- Job: reaches out from a floor scrubber's frame, ahead of the brush deck's right corner, and holds a ball roller that meets walls and racking first.
- Datum: x rearward from the rear axle, y to the right of the centreline, z from the floor.
- Root: a flat steel plate with its face at y 188, spanning x -934 to -846 and z 84 to 196.
- Stay: a steel block 30 × 76 comes down onto the beam at z 192, over x -882 to -852 and y 238 to 314.
- Roller: a ball of 106, flattened to 95 high, bore 12, upright axis at x -884, y 448, mid-height z 140. It turns on a 12 × 100 shoulder screw with an M10 thread, and must stand proud to the front and the side.
- The deck begins behind x -840.
- The wheels can push the roller against an obstacle with 2 kN.
- Wet, knocked daily. 300 a year.

A roller held at top and bottom calls for a channel, so the beam itself is the roller's fork. I laser-cut and bend it from 4 mm S235, 104 high and 80 deep, with the open side to the rear. Between the flanges are 96 mm, which leaves the 95 mm ball half a millimetre above and below.

With 2 kN at the ball and 260 mm to the root, the moment is 0.52 kN m. The channel's modulus about the upright axis is 12,700 mm³, so the root sees 41 MPa even without the stay. A knock at speed is higher and has to be tested.

The web stops at y 396 and the flanges draw back to x -912, with rounded corners. That leaves the ball 25 mm proud of the flanges in front and at the side. It leads the web, whose face is at x -930, by only 7 mm. The upper hole is 12.1 for the screw's shoulder and the lower one 10.2 for its thread. The shoulder seats on the lower flange, so tightening the nut doesn't pinch the ball.

The model, in CadQuery:

```python
"""Guard beam. A channel that fends the deck's right corner off, with a ball roller between its flanges."""

import cadquery as cq

STEER_HALF = 172
SIDE_T = 8
SIDE_OUT, BEAM_FOOT_T = STEER_HALF + SIDE_T, 8
BEAM_X, BEAM_REAR, BEAM_LOW, BEAM_TOP, BEAM_T = -930, -850, 88, 192, 4
BEND_R = 5  # inner radius
BALL = (-884, 448)

start = SIDE_OUT + BEAM_FOOT_T
length = 480 - start
width, height = BEAM_REAR - BEAM_X, BEAM_TOP - BEAM_LOW

# bent channel, open towards +x
inside = (
    cq.Workplane("XY", origin=(BEAM_X + BEAM_T, start - 1, BEAM_LOW + BEAM_T))
    .box(width, length + 2, height - 2 * BEAM_T, centered=False)
    .edges("|Y").edges("<X").fillet(BEND_R)
)
channel = (
    cq.Workplane("XY", origin=(BEAM_X, start, BEAM_LOW))
    .box(width, length, height, centered=False)
    .edges("|Y").edges("<X").fillet(BEND_R + BEAM_T)
    .cut(inside)
)

# outline seen from above: the web stops short of the rounded end of the flanges
plan = (
    cq.Workplane("XY")
    .polyline([
        (BEAM_X - 1, start - 1),
        (BEAM_REAR, start - 1),
        (BEAM_REAR, BALL[1] + 28),
        (-912, BALL[1] + 28),
        (-912, 396),
        (BEAM_X - 1, 396),
    ])
    .close()
    .extrude(300)
    .edges("|Z").edges(">Y").fillet(28)
    .edges(cq.selectors.NearestToPointSelector((-912, 396, 150))).fillet(6)
)

# holes for the ball roller
top_hole = cq.Workplane("XY", origin=(*BALL, BEAM_TOP + 1)).circle(12.1 / 2).extrude(-(BEAM_T + 2))
low_hole = cq.Workplane("XY", origin=(*BALL, BEAM_LOW - 1)).circle(10.2 / 2).extrude(BEAM_T + 2)

result = channel.intersect(plan).cut(top_hole).cut(low_hole)
```
